An open electric motor needs air drawn up through its windings. A fan on its rotating top does this. Datum: the top face of the rotor, on its axis.

- The rotor is 46 mm across, with six 10 mm air holes on a 15 mm radius. An 18 mm hub rises 3.5 mm from it.
- A propeller seat lies across the hub at 3.5 mm. Two round pin heads, 6.35 mm across and 1 mm thick, hang under it, 18 mm each side of the axis.
- Up to 7,000 rpm. Half the motors turn one way and half the other; one part must serve both.
- It may not slip round if its bond fails.
- Warm air from the windings; 6,000 a year.

Straight radial vanes throw air outward whichever way they turn, so one moulding serves every motor. Twelve of them, 1.1 mm thick and 8 mm long, hang under a 1.3 mm disc. The disc closes the top, so the air has to come up through the rotor's holes and leave at the rim. At 42 mm the fan stays inside the rotor's edge.

Glass-filled nylon keeps its shape in warm air and fills these thin vanes. With the mould parted under the disc, the fan draws straight out.

An 18.15 mm bore centres it on the hub, with a thin collar round it for the bond. Two slots, 6.6 mm wide and open at the rim, make room for the pin heads. The heads then also key the fan to the propeller.

The fan is 3.3 mm high, 0.2 mm lower than the hub, which leaves room for moulding scatter. At the hub's full 3.5 mm, one that comes out even 0.05 mm tall keeps the propeller seat off the metal, and the seat's screws lose their grip as the nylon creeps. The pin heads reach 0.8 mm into the disc's slots.

The part in CadQuery (millimetres):

```python
"""Fan. Radial vanes under a disc: it throws out the air that it draws up through the windings. The heads of the blade pins key it."""

import cadquery as cq

FAN_D, FAN_H, FAN_DISC, FAN_VANES, BELL_HUB = 42, 3.3, 1.3, 12, 18  # 0.2 lower than the hub, so that the blade seat is clamped on metal
BLADE_PIVOT = 18
HINGE_HEAD = 6.35

under = FAN_H - FAN_DISC

disc = (
    cq.Workplane("XZ")
    .polyline([(0, under), (FAN_D / 2, under), (FAN_D / 2, under + 0.5), (FAN_D / 2 - 1.5, FAN_H), (0, FAN_H)])
    .close()
    .revolve(360, (0, 0, 0), (0, 1, 0))
)
collar = cq.Workplane("XY").circle(BELL_HUB / 2 + FAN_DISC).extrude(under)
vanes = (
    cq.Workplane("XY")
    .polarArray(FAN_D / 2 - 4.5, 180 / FAN_VANES, 360, FAN_VANES)
    .rect(8, 1.1)
    .extrude(under)
)
bore = cq.Workplane("XY").circle((BELL_HUB + 0.15) / 2).extrude(FAN_H)
slots = (
    cq.Workplane("XY")
    .pushPoints([(BLADE_PIVOT + 3, 0), (-BLADE_PIVOT - 3, 0)])
    .slot2D(6 + HINGE_HEAD + 0.25, HINGE_HEAD + 0.25)
    .extrude(FAN_H)
)

result = disc.union(collar).union(vanes).cut(bore).cut(slots)
```
